- Fixed body of a cycloidal reducer. Depths run back from the output face, angles from the motor's side.
- Enters a frame's 160 mm bore and seats on the frame at depth 24: twelve M8 screws on a 176 mm circle from 15°, 8 mm dowels at 57° and 237°.
- Holds two bearings, 150 mm outside, at depths 18 to 30 and 54 to 66, and a 150 × 15 mm seal from depth 3.
- Between them, forty 6 mm steel pins lie on a 143 mm circle with 0.002 mm of play. They are sorted in grades of 0.002 mm and picked for each measured set of case, discs and crank. Steel discs inside sweep 142.2 mm.
- Behind, a housing with a 158 mm bore covers depths 38 to 68: 2 mm O-ring, same dowels, M5 screws on the 176 mm circle at 66, 150, 210 and 294°.
- Grease is pumped in from outside to the pins.
- Load 412 Nm, 1,236 Nm briefly; tilting moment on the bearings 1,670 Nm; 40 K rise.
- 400 a year.

The pins' 0.002 mm of play has to survive a 40 K rise beside steel discs, so the case is steel too: 42CrMo4, turned from tempered tube. A rib between the bearing seats holds the pins and gives both bearings a shoulder. Its 142.6 mm bore clears the discs by 0.2 mm and sinks the pins slightly more than half. The grooves run straight through the rib, so one broach cuts all forty in a stroke. It can't hold 0.002 mm by itself; the picked pins make up the play.

The flange is 190 mm across and 14 mm thick, and the dowel holes go right through it to serve frame and housing alike. The rear spigot is 157.9 mm, loose in its bore, because the dowels locate the housing. Its O-ring groove leaves 2.9 mm of steel behind the pin grooves, the thinnest place there. Grease enters at an M8 × 1 hole in the flange's rim, and a 2.5 mm duct takes it on between two pins.

The part in build123d (millimetres):

```python
"""Case.

z runs to the rear from the case's front end, which lies 3 mm behind the output face.
+x points toward the motor, and angles turn from +x toward +y: counter-clockwise, seen from the rear.
"""

import math
from build123d import *

EDGE = 0.5
MOUTH = 0.4  # chamfer of tapped and reamed holes
HOUSED = 0.02  # M7 or N7 round a bearing's outer ring
SLIP = 0.02
SIDE_PLAY = 0.05
DRILL_POINT = 140
PITCH = {4: 0.7, 5: 0.8, 6: 1, 8: 1.25, 10: 1.5}
TAP_DRILL = {4: 3.3, 5: 4.2, 6: 5, 8: 6.8, 10: 8.5}
MAIN_D = 150
MAIN_W = 12
CORD_GROOVE_W = 2.8
CORD_GROOVE_DEPTH = 1.6
MAIN_SEAT_D = MAIN_D - HOUSED
RING_PINS, RING_CIRCLE, RING_PIN_D = 40, 143, 6
DISC_T, SPACER_T = 11, 1.8
RING_W = 2 * DISC_T + SPACER_T + 4 * SIDE_PLAY
RING_BORE = 142.6
PLATE_T = 30
FLANGE_D, NOSE_D = 190, 160
NOSE_AT, FLANGE_AT = 3, 24  # every _AT is a depth behind the output face
FLANGE_T = 14
NOSE_RELIEF_D, NOSE_RELIEF_W = 159, 2
REGISTER_D = 158
REAR_SPIGOT_D = REGISTER_D - 0.1  # carries the O-ring; the dowels locate the housing
BOLT_HOLES, BOLT_CIRCLE, BOLT_HOLE_D = 12, 176, 9
DOWEL_D, DOWEL_ANGLES = 8, (57, 237)
DOWEL_SLIP_D = DOWEL_D + SLIP
HOUSING_SCREW = 5
CASE_THREAD = 7.5
HOUSING_SCREW_ANGLES = (66, 150, 210, 294)
REAR_PLATE_AT = PLATE_T + RING_W
HOUSING_AT = FLANGE_AT + FLANGE_T
CASE_CORD_AT = HOUSING_AT + 4
CASE_END_AT = REAR_PLATE_AT + MAIN_W + 1
INLET = 8
INLET_PITCH = 1
INLET_THREAD = 10
INLET_DEPTH = 13
INLET_ANGLE, INLET_AT = 13.5 * 360 / RING_PINS, FLANGE_AT + FLANGE_T / 2
DUCT_D, DUCT_AT = 2.5, PLATE_T + 2.5


def polar(radius, angle):
    return radius * math.cos(math.radians(angle)), radius * math.sin(math.radians(angle))


def on_circle(diameter, angles):
    return [polar(diameter / 2, angle) for angle in angles]


def evenly(count, first=0):
    return [first + 360 * k / count for k in range(count)]


def contour(origin, *corners):
    """A turned contour as (radius, z), from corners (diameter, depth) or (diameter, depth, chamfer)."""
    plain = [Vector(corner[0] / 2, corner[1] - origin) for corner in corners]
    points = []
    for k, corner in enumerate(corners):
        if len(corner) == 2:
            points.append(plain[k])
        else:
            points += [plain[k] + (plain[n % len(plain)] - plain[k]).normalized() * corner[2] for n in (k - 1, k + 1)]
    return [(point.X, point.Y) for point in points]


RING_PIN_PLACES = on_circle(RING_CIRCLE, evenly(RING_PINS))
BOLT_ANGLES = evenly(BOLT_HOLES, 180 / BOLT_HOLES)
BOLT_PLACES = on_circle(BOLT_CIRCLE, BOLT_ANGLES)
DOWEL_PLACES = on_circle(BOLT_CIRCLE, DOWEL_ANGLES)
HOUSING_SCREW_PLACES = on_circle(BOLT_CIRCLE, HOUSING_SCREW_ANGLES)
CASE_SECTION = contour(
    NOSE_AT,
    (NOSE_D - SLIP, NOSE_AT, EDGE), (NOSE_D - SLIP, FLANGE_AT), (FLANGE_D, FLANGE_AT, EDGE), (FLANGE_D, HOUSING_AT, EDGE),
    (REAR_SPIGOT_D, HOUSING_AT), (REAR_SPIGOT_D, CASE_END_AT, 2 * EDGE),
    (MAIN_SEAT_D, CASE_END_AT, EDGE), (MAIN_SEAT_D, REAR_PLATE_AT), (RING_BORE, REAR_PLATE_AT), (RING_BORE, PLATE_T),
    (MAIN_SEAT_D, PLATE_T), (MAIN_SEAT_D, NOSE_AT, EDGE))


def half_section(points):
    with BuildSketch(Plane.XZ) as sketch:
        with BuildLine():
            Polyline(*points, close=True)
        make_face()
    return sketch.sketch


def annulus(outside, bore, z=0):
    with BuildSketch(Plane.XY.offset(z)) as sketch:
        Circle(outside / 2)
        Circle(bore / 2, mode=Mode.SUBTRACT)
    return sketch.sketch


def point_length(diameter):
    return diameter / 2 / math.tan(math.radians(DRILL_POINT / 2))


def core_depth(size, thread):
    return thread + 3 * PITCH[size]


def tapped_hole(size, thread, depth=None, mouth=MOUTH, core=None):
    """A tapped hole along +z, with its chamfered mouth and the drill's point."""
    core, depth = core or TAP_DRILL[size], depth or core_depth(size, thread)
    with BuildPart() as hole:
        revolve(half_section(contour(0, (0, 0), (size + 2 * mouth, 0), (size, mouth), (size, thread), (core, thread),
                                     (core, depth), (0, depth + point_length(core)))), Axis.Z)
    return hole.part


def plain_hole(diameter, depth, mouth=MOUTH):
    """A drilled or reamed hole along +z, with its chamfered mouth and the drill's point."""
    with BuildPart() as hole:
        revolve(half_section(contour(0, (0, 0), (diameter + 2 * mouth, 0), (diameter, mouth), (diameter, depth),
                                     (0, depth + point_length(diameter)))), Axis.Z)
    return hole.part


def from_front(places, z=0):
    return [Pos(x, y, z) for x, y in places]


def from_rear(places, z):
    return [Pos(x, y, z) * Rot(180, 0, 0) for x, y in places]


def from_rim(angle, radius, z):
    """A place on the outside, with its z toward the axis."""
    return Rot(0, 0, angle) * Pos(radius, 0, z) * Rot(0, -90, 0)


flange_front, flange_rear = FLANGE_AT - NOSE_AT, HOUSING_AT - NOSE_AT
with BuildPart() as case:
    revolve(half_section(CASE_SECTION), Axis.Z)
    # O-ring groove on the rear spigot
    extrude(annulus(FLANGE_D, REGISTER_D - 2 * CORD_GROOVE_DEPTH, CASE_CORD_AT - NOSE_AT), CORD_GROOVE_W, mode=Mode.SUBTRACT)
    # Grinding relief at the root of the nose
    extrude(annulus(FLANGE_D, NOSE_RELIEF_D, flange_front), -NOSE_RELIEF_W, mode=Mode.SUBTRACT)
    # Grooves of the ring pins
    with BuildSketch(Plane.XY.offset(PLATE_T - NOSE_AT)):
        with Locations(RING_PIN_PLACES):
            Circle(RING_PIN_D / 2)
    extrude(amount=RING_W, mode=Mode.SUBTRACT)
    with Locations(from_front(BOLT_PLACES, flange_rear)):
        Hole(BOLT_HOLE_D / 2)
    with Locations(from_front(DOWEL_PLACES, flange_front) + from_rear(DOWEL_PLACES, flange_rear)):
        add(plain_hole(DOWEL_SLIP_D, FLANGE_T), mode=Mode.SUBTRACT)
    with Locations(from_rear(HOUSING_SCREW_PLACES, flange_rear)):
        add(tapped_hole(HOUSING_SCREW, CASE_THREAD), mode=Mode.SUBTRACT)
    # Grease inlet and its duct
    with Locations(from_rim(INLET_ANGLE, FLANGE_D / 2, INLET_AT - NOSE_AT)):
        add(tapped_hole(INLET, INLET_THREAD, INLET_DEPTH, core=INLET - INLET_PITCH), mode=Mode.SUBTRACT)
    with BuildSketch(from_rim(INLET_ANGLE, FLANGE_D / 2, DUCT_AT - NOSE_AT)):
        Circle(DUCT_D / 2)
    extrude(amount=(FLANGE_D - RING_BORE) / 2 + 1, mode=Mode.SUBTRACT)

result = case.part
```
